- Seals a cable connector to a servo motor's cast cover, and protects the wires that pass through; 8,000 a year.
- Datum: the cover's flat outer face.
- Cover: 12 mm hole through a wall about 7 mm thick, with machined edges.
- Connector: 21 mm square base, screwed down metal to metal by four M2.5 screws on a 15.6 mm square. Its underside has a round recess, 18.8 mm across and 0.8 mm deep, and an 11.4 mm bore.
- Wires: either four leads of 2.6 mm or one cable of 3.5 mm, which may shake against the hole.
- Dust outside; up to 120 °C.

A flat washer would seal the joint but leave the leads on the hole's edge. So the gasket is a flange with a collar, moulded in one piece from FKM, which stands the 120 °C.

The flange is 18 mm across and 1 mm thick. The connector's recess squeezes it to 0.8 mm, a fifth of its thickness, and the metal contact outside stops any more. It also stays inside the four screws.

The collar fills the 12 mm hole and runs 7 mm down, the thickness of the wall. Its 1 mm wall leaves a 10 mm way, while four 2.6 mm leads need only 6.3 mm. A small chamfer at its end helps it into the hole.

The part in CadQuery (millimetres):

```python
"""Connector gasket. Its collar lines the cover's hole, so that no wire rubs on metal"""

import cadquery as cq

LEAD_IN = 0.5
WIRE_HOLE = 12
GASKET_D = 18
GASKET_T = 1
COLLAR_L = 7

rim, hole, bore = GASKET_D / 2, WIRE_HOLE / 2, WIRE_HOLE / 2 - GASKET_T
gasket = (
    cq.Workplane("XY")
    .circle(hole)
    .extrude(-COLLAR_L)
    .faces("<Z")
    .edges()
    .chamfer(LEAD_IN)
    .faces(">Z")
    .workplane()
    .circle(rim)
    .extrude(GASKET_T)
    .faces(">Z")
    .workplane()
    .hole(2 * bore)
)

result = gasket
```
